Please design the lid over the nose of a camera drone. It keeps drizzle and dust off the electronics and holds the satellite receiver, which must see the sky through it.

Datum: centre line, at the joint between nose shell and hinge block, on the shell's rim plane; forward is positive.

- Shell rim, half outline: x 41.8 at 0, x 37.3 at 60 forward, x 22.5 at 76.5 forward. The wall is 1.6 mm.
- M2 threads in the shell at x ±34, 3.5 forward, and x ±30, 61.5 forward.
- Behind the joint lies the hinge block's flat top, 0.5 mm below the rim plane. Cover it for at least 20 mm; the battery's face stands 32.5 mm behind the joint.
- Receiver: 22 x 22 mm, 9.2 mm high with its socket, stuck on by 0.5 mm tape, centred 11 forward. It may hang to 5 mm below the rim plane.
- Propellers sweep from 20 mm above the rim plane.

It comes off for every repair of the nose. 200 a year.

The receiver rules out metal and carbon above it, so the cover is nylon. At 200 a year a mould for this curved shell would not pay, so it is powder-printed, with a wall of about 1.6 mm.

The receiver sets the height. Its top must sit at least 4.2 mm above the rim plane; a flat pad under the crown puts it at 4.8, with the tape above. The ridge then peaks about 8 mm above the rim, well under the propellers. The sides lean inward to the crown and the outline tapers back over the hinge block, ending 5 mm short of the battery.

A lip 1.2 mm deep drops inside the shell's front part and locates the cover before the screws go in. It stops short of the hinge block and is cut away round the screws. Four 6.8 mm bosses carry the screws, whose heads sit in counterbores with 1.3 mm of nylon beneath.

Behind the joint the rim ends 0.5 mm above the hinge block's flat top, and a bare slot there would let in drizzle and dust all round. A strip of soft closed-cell foam, 3 mm wide and 1 mm thick, closes it. It is stuck under the rim, which is 3.4 mm wide, from one end of the joint round the back to the other, with its ends against the shell; the screws press it to about 0.5 mm. Foam flattens with time, so look at it whenever the cover is off, and renew it when it no longer springs back.

The part in FreeCAD (millimetres):

```python
"""Nose cover, in the aircraft's axes: the brief's datum lies at y = -96, z = 100, and forward is -y."""

import math

import FreeCAD as App
import Part
from FreeCAD import Vector

CLEAR = {1.6: 1.8, 2: 2.4, 2.5: 2.9, 3: 3.4}
SINK = {1.6: 3.4, 2: 4.2, 2.5: 5.2, 3: 6.2}  # counterbores
BLOCK_FRONT = -96
NOSE_RINGS = {76: [(20.5, -163.5, 9), (32, -152, 10), (36, BLOCK_FRONT, 0)], 87: [(22.3, -170, 9), (36.5, -155, 10), (40.5, BLOCK_FRONT, 0)], 100: [(22.5, -172.5, 9), (37.3, -156, 10), (41.8, BLOCK_FRONT, 0)]}
RIM_Z = max(NOSE_RINGS)
NOSE_WALL = 1.6
COVER_RIM = [*NOSE_RINGS[RIM_Z][:2], (42, -93, 8), (24, -68.5, 6)]  # behind the joint, a foam strip 3 x 1 is stuck under it
COVER_CROWN, CROWN_Z = [(14, -163, 12), (22, -154.5, 12), (27.5, -98, 4), (19.5, -79, 4)], 109
COVER_RIDGE = [(-175, 104.6), (-135, 107), (-100, 107.6), (-80, 105.8), (-66, 101.6)]
COVER_SCREWS, COVER_SEAT = [(30, -157.5), (34, -99.5)], 101.3
GPS_Y = -107
GPS_TOP = 104.8
TAPE_T = 0.5


def sides(points):
    """Points of the left side, and their mirror images."""
    return [(s * x, y) for x, y in points for s in (1, -1)]


def both(half):
    """A whole outline from its half on the +x side."""
    return [*half, *[(-c[0], *c[1:]) for c in reversed(half)]]


def outline(corners, z):
    """A closed wire at height z through corners (x, y, radius)."""
    arcs = []
    for a, b, c in zip([corners[-1], *corners], corners, [*corners[1:], corners[0]]):
        p, radius = Vector(b[0], b[1], z), b[2]
        u = (Vector(a[0], a[1], z) - p).normalize()
        v = (Vector(c[0], c[1], z) - p).normalize()
        half = u.getAngle(v) / 2
        reach = radius / math.tan(half)
        middle = p + (u + v).normalize() * (radius / math.sin(half) - radius)
        arcs.append((p + u * reach, middle, p + v * reach))
    edges = []
    for arc, following in zip(arcs, [*arcs[1:], arcs[0]]):
        edges.append(Part.Arc(*arc).toShape())
        edges.append(Part.LineSegment(arc[2], following[0]).toShape())
    return Part.Wire(edges)


def inset(corners, by):
    """The corners of a convex anticlockwise outline, moved inward."""
    moved = []
    for a, b, c in zip([corners[-1], *corners], corners, [*corners[1:], corners[0]]):
        n, m = (Vector(p[1] - q[1], q[0] - p[0], 0).normalize() for p, q in ((a, b), (b, c)))
        p = Vector(b[0], b[1], 0) + (n + m) * (by / (1 + n.dot(m)))
        moved.append((p.x, p.y, max(b[2] - by, 1)))
    return moved


def bores(points, z, diameter, depth):
    """Cutters for flat-bottomed holes down from height z."""
    return [Part.makeCylinder(diameter / 2, depth, Vector(x, y, z - depth)) for x, y in points]


def cover_body(wall):
    rim = outline(inset(both(COVER_RIM), 2.1 * wall), RIM_Z)
    crown = outline(inset(both(COVER_CROWN), 1.7 * wall), CROWN_Z)
    body = Part.makeLoft([rim, crown], True, True)
    points = [Vector(-50, y, z - wall) for y, z in COVER_RIDGE]
    ridge = Part.BSplineCurve()
    ridge.interpolate(points)
    base = Part.makePolygon([
        points[-1],
        Vector(-50, COVER_RIDGE[-1][0], RIM_Z - 2),
        Vector(-50, COVER_RIDGE[0][0], RIM_Z - 2),
        points[0],
    ])
    profile = Part.Face(Part.Wire([ridge.toShape(), *base.Edges]))
    return body.common(profile.extrude(Vector(100, 0, 0)))


screws = sides(COVER_SCREWS)

# screw bosses and the satellite module's pad
inside = [Part.makeCylinder(3.4, 8, Vector(x, y, RIM_Z)) for x, y in screws]
inside.append(Part.makeBox(24, 24, 3, Vector(-12, GPS_Y - 12, GPS_TOP + TAPE_T)))
room = cover_body(NOSE_WALL).cut(inside)

# locates the cover in the shell
down = Vector(0, 0, -1.2)
lip = Part.Face(outline(inset(both(COVER_RIM), NOSE_WALL + 0.5), RIM_Z)).extrude(down)
lip = lip.cut(Part.Face(outline(inset(both(COVER_RIM), 2.1 * NOSE_WALL), RIM_Z)).extrude(down))
lip_end = COVER_SCREWS[1][1] - 6
lip = lip.common(Part.makeBox(100, 100, 10, Vector(-50, lip_end - 100, RIM_Z - 5)))
lip = lip.cut(bores(screws, RIM_Z, 8, 2))

cover = cover_body(0).cut(room).fuse(lip).removeSplitter()
cover = cover.cut(bores(screws, CROWN_Z, CLEAR[2], CROWN_Z - RIM_Z))
cover = cover.cut(bores(screws, CROWN_Z, SINK[2] + 0.2, CROWN_Z - COVER_SEAT))

result = cover.removeSplitter()
Part.show(result)
```
